This part takes 8 L/min of pesticide from a spraying drone's tank through a screwed-in strainer to two pumps, and carries the pumps, a flowmeter, a height radar and a plug socket, 0.9 kg in all, through 4 g landings. From the point where the tank's 36 mm spout leaves its wall, the spout runs 30 mm aft and M5 inserts lie 34 mm to each side, 1 and 27 up, all with moulding scatter; the pumps face each other across 52 mm on an axis 57 aft and 38 down, and the strainer enters from below at 57 aft and 64 down, where it screws into a bonded M24 x 1.5 bush, 30 mm across and 12 long. The pumps' ears and the flowmeter's seat slope up 35° toward the rear; the flowmeter's screws are 136 aft and 17 up, the radar hangs 57 forward and 31 down, the socket 64 to starboard of it, and 100 are needed a year.

Crossing passages and brackets in several directions would take a costly mould or several glued pieces. Sintered PA12 makes it in one, and an epoxy dip seals the pores.

The tank's scatter is the main problem. A socket with 0.4 mm radial clearance locates on the spout, and a 27 x 3.5 mm O-ring seals against the spout's end. The 6 mm flange is there only to pull: its holes are 7 mm for M5 screws under large washers, so they never fight the spout. Flange and socket mouth stand 1 mm clear of the tank's wall. If the socket were just as deep as the spout is long, 30 mm, the flange would land on the wall as the spout seats. A spout moulded 0.5 mm short would then leave only 0.3 mm of the O-ring's 0.8 mm squeeze, and might leak; with the gap it still seats, with 0.5 mm to spare. The wall doesn't keep the flange square, though, and four equal pulls, which act 14 mm above the spout's axis, would tip the part on the spout's rim and ease the O-ring below. So the lower two screws, 1 mm above the axis, are tightened first to seat the spout, and the upper two only until they are snug.

Liquid drops into an upright bore of 20.4 mm that holds the strainer, passes outward through the mesh into a 26 mm chamber, and leaves by 15 mm bores to both sides. At 4 L/min a side that is 0.4 m/s, so little suction is lost. Each pump face has an O-ring recess and two pilot holes.

A ribbed arm reaches aft to the flowmeter. A 5 mm plate forward carries the radar and the socket.

The model, in CadQuery:

```python
"""Manifold. Four screws draw it against the O-ring on the tank's spout. It holds the strainer, and carries both pumps, the flowmeter, the height radar and the plug socket.
The spout leaves the tank's wall at (0, -75, 276); +y is aft, +x to port and +z up."""

import cadquery as cq

TANK_EDGE = 14
TANK_BLEND = 3
TANK_WELL = [(106, -159.5, 370), (118, -89, 370), (100, -156, 320), (110, -89, 324), (72, -144, 269), (72, -89, 269)]
SPOUT_Z, SPOUT_D, SPOUT_END, SPOUT_BORE, SPOUT_RING = 276, 36, -45, 26, (27, 3.5, 2.7)  # the O-ring's bore, cord and recess
OUTLET_Y, OUTLET_SCREWS, OUTLET_FLANGE = TANK_WELL[-1][1] + TANK_EDGE, ((34, 277), (34, 303)), (84, 248, 311, 7)  # the manifold's flange: width, bottom, top, and how far its back stands from the tank's wall
OUTLET_GAP = 1  # between the tank's wall and the flange, so that a short spout still seats on its O-ring
OUTLET_HOLE = 7  # the spout locates the manifold; these holes, under large washers, take up the rotomoulding's scatter
PUMP_Y = -18
PUMP_Z = 238
PUMP_TURN = 35
PUMP_SEAT = 26
PUMP_EAR = 36
STRAINER_Z, STRAINER_BUSH, METER_Y, METER_SCREW = 212, (24, 30, 12), (74, 118), 12
SOUNDER_AT, SOUNDER_SCREW = (0, -132, 245), 26  # the height radar
PAYLOAD_AT, PAYLOAD_SIZE, PAYLOAD_SCREW = (-64, *SOUNDER_AT[1:]), (24, 30, 22), 9  # the one plug that is pulled to take the tank out
CLEAR = {3: 3.4, 4: 4.5, 5: 5.5, 6: 6.6}
UP = (0, 0, 1)


def block(x0, x1, y0, y1, z0, z1, r=0):
    """A box between these faces, its upright edges rounded by r."""
    box = cq.Workplane(origin=(min(x0, x1), min(y0, y1), min(z0, z1))).box(abs(x1 - x0), abs(y1 - y0), abs(z1 - z0), centered=False)
    return box.edges("|Z").fillet(r) if r else box


def post(at, way, d, length):
    return cq.Workplane(cq.Plane(at, normal=way)).circle(d / 2).extrude(length)


def both(points):
    """These points and their images in x."""
    return [(s * p[0], *p[1:]) for p in points for s in (1, -1)]


def on_pumps(part):
    """The part, moved from the pumps' frame to the manifold's."""
    return part.rotate((0, 0, 0), (1, 0, 0), PUMP_TURN).translate((0, PUMP_Y, PUMP_Z))


(x, y, z), (wide, low, high, back), (ring_bore, cord, recess) = SOUNDER_AT, OUTLET_FLANGE, SPOUT_RING

pump_mount = (
    post((-PUMP_SEAT, 0, 0), (1, 0, 0), 36, 2 * PUMP_SEAT)
    .union(block(-6, 6, 0, METER_Y[1] - 4, -10, 0))
    .union(block(-20, 20, METER_Y[0] + 8, METER_Y[1] - 8, 0, 4, 4))
    .union(block(-6, 6, 0, METER_Y[1] - 4, 0, 4))
)
pump_bores = post((-PUMP_SEAT, 0, 0), (1, 0, 0), 15, 2 * PUMP_SEAT)
for s in (1, -1):
    seat = (s * PUMP_SEAT, 0, 0)
    pump_mount = pump_mount.union(block(s * (PUMP_SEAT - 12), s * PUMP_SEAT, -PUMP_EAR - 6, PUMP_EAR + 6, -6, 6))
    pump_bores = (
        pump_bores
        .union(post(seat, (-s, 0, 0), 25, 1.6))  # for the O-ring
        .union(post(seat, (-s, 0, 0), 20.2, 7))
    )
    for ear in (PUMP_EAR, -PUMP_EAR):
        pump_bores = pump_bores.union(post((s * PUMP_SEAT, ear, 0), (-s, 0, 0), 3.4, 12))
meter_holes = cq.Workplane().pushPoints(both([(METER_SCREW, sum(METER_Y) / 2)])).circle(CLEAR[4] / 2).extrude(4)

flange = (
    cq.Workplane("XZ", origin=(0, OUTLET_Y + OUTLET_GAP, (low + high) / 2))
    .rect(wide, high - low)
    .extrude(OUTLET_GAP - back)
    .edges("|Y")
    .fillet(8)
)

manifold = (
    post((0, PUMP_Y, STRAINER_Z), UP, 38, SPOUT_Z + 21 - STRAINER_Z)
    .union(flange)
    .union(post((0, OUTLET_Y + OUTLET_GAP, SPOUT_Z), (0, 1, 0), SPOUT_D + 14, SPOUT_END + 10 - OUTLET_Y - OUTLET_GAP))
    .union(post((0, SPOUT_END, SPOUT_Z), (0, 1, 0), 34, PUMP_Y - SPOUT_END))
    .union(block(-10, 10, y, PUMP_Y, z - 4, z + 5))
    .union(block(-40, 40, y - 28, y + 28, z, z + 5, 8))
    .union(block(PAYLOAD_AT[0] - PAYLOAD_SIZE[0] / 2, 0, y - PAYLOAD_SIZE[1] / 2, y + PAYLOAD_SIZE[1] / 2, z, z + 5, 3))
    .union(on_pumps(pump_mount))
)

r, deep = SPOUT_D / 2 + 0.4, SPOUT_END - OUTLET_Y
spout_socket = (
    cq.Workplane("XY", origin=(0, OUTLET_Y, SPOUT_Z))
    .polyline([(0, 0), (r + TANK_BLEND + 1, 0), (r, TANK_BLEND + 1), (r, deep), (ring_bore / 2 + cord, deep), (ring_bore / 2 + cord, deep + recess), (0, deep + recess)])
    .close()
    .revolve(360, (0, 0, 0), (0, 1, 0))
)
outlet_holes = cq.Workplane("XZ", origin=(0, OUTLET_Y, 0)).pushPoints(both(OUTLET_SCREWS)).circle(OUTLET_HOLE / 2).extrude(-back)
sounder_holes = cq.Workplane(origin=SOUNDER_AT).pushPoints([(SOUNDER_SCREW, 0), (-SOUNDER_SCREW, 0)]).circle(CLEAR[4] / 2).extrude(5)
payload_holes = cq.Workplane(origin=PAYLOAD_AT).pushPoints([(0, PAYLOAD_SCREW), (0, -PAYLOAD_SCREW)]).circle(CLEAR[3] / 2).extrude(5)

manifold = (
    manifold
    .cut(on_pumps(pump_bores))
    .cut(on_pumps(meter_holes))
    .cut(block(-11, 11, y - 28, y + 28, z - 5, z))
    .cut(post((0, PUMP_Y, STRAINER_Z), UP, STRAINER_BUSH[1] + 0.2, STRAINER_BUSH[2]))
    .cut(post((0, PUMP_Y, STRAINER_Z + 12), UP, 26, 32))
    .cut(post((0, PUMP_Y, STRAINER_Z), UP, 20.4, SPOUT_Z + 15 - STRAINER_Z))
    .cut(spout_socket)
    .cut(post((0, SPOUT_END, SPOUT_Z), (0, 1, 0), SPOUT_BORE - 2, PUMP_Y - SPOUT_END))
    .cut(outlet_holes)
    .cut(sounder_holes)
    .cut(payload_holes)
)

result = manifold
```
